A standard servo steers a radio-controlled buggy. It lies on its side just above the chassis floor, and one of these parts holds each end.

- The servo's flange is 2.5 mm thick and upright. At each end it has two holes above one another, 5.4 and 15.4 mm above the floor. The part goes behind the flange, and the screws are M3 × 10 from the front.
- The servo's case passes 4 mm to one side of the holes' centre line.
- The floor is 3 mm thick, with a countersunk hole for an M3 × 10 screw from below, 13 mm behind the flange's rear face and in line with the flange holes.
- At full effort the servo loads each mount with about 50 N fore and aft, 30 N up or down and 27 N sideways.
- Two per car, 40,000 a year, preferably alike.

Three screws meet here at right angles, so the part is three bosses on a web. Two bosses lie level behind the flange holes, and one stands on the floor over the screw from below. Each is 8 mm long with a 2.5 mm pilot 8 mm deep, in which an M3 screw forms its own thread; the screws reach 7.5 and 7 mm in. The web closes the back of the lower flange boss's pilot, so a longer screw would bottom there.

The case limits the bosses to less than 8 mm across. At 7.5 mm they clear it by 0.25 mm.

A 3 mm web joins the bosses and slopes from the upper one down to the floor screw, so that it braces the flange against the fore-and-aft push. Sideways, 27 N at mid-height puts 27 × 10.4 = 280 N mm on the web's foot, about 14 MPa, which is little for PA6-GF30.

The part is symmetrical about its web and fits either end. It's injection moulded, with slides for the pilots.

The model, in OpenSCAD:

```openscad
// Servo mount.

$fn = 96;

PILOT = 2.5;
BOSS = 7.5;
SIDES = [1, -1];
SERVO = [40, 36, 20];
SERVO_HOLES = [24, 5];

MOUNT_POST_Y = 13;

lugs = [for (s = SIDES) SERVO[2] / 2 + 0.4 + s * SERVO_HOLES[1]];

boss_length = 8;
web_thickness = 3;
eps = 0.001;

module web() {
    rotate([90, 0, 90])
        linear_extrude(web_thickness, center = true)
            polygon([
                [0, 0],
                [MOUNT_POST_Y, 0],
                [MOUNT_POST_Y, 7],
                [7, lugs[0]],
                [0, lugs[0]]
            ]);
}

module lug_bosses() {
    for (z = lugs)
        translate([0, 0, z])
            rotate([-90, 0, 0])
                cylinder(d = BOSS, h = boss_length);
}

module lug_holes() {
    for (z = lugs)
        translate([0, -eps, z])
            rotate([-90, 0, 0])
                cylinder(d = PILOT, h = boss_length + 2 * eps);
}

module post() {
    translate([0, MOUNT_POST_Y, 0])
        cylinder(d = BOSS, h = boss_length);
}

module post_hole() {
    translate([0, MOUNT_POST_Y, -eps])
        cylinder(d = PILOT, h = boss_length + 2 * eps);
}

module mount() {
    difference() {
        union() {
            web();
            lug_bosses();
            post();
        }
        lug_holes();
        post_hole();
    }
}

mount();
```
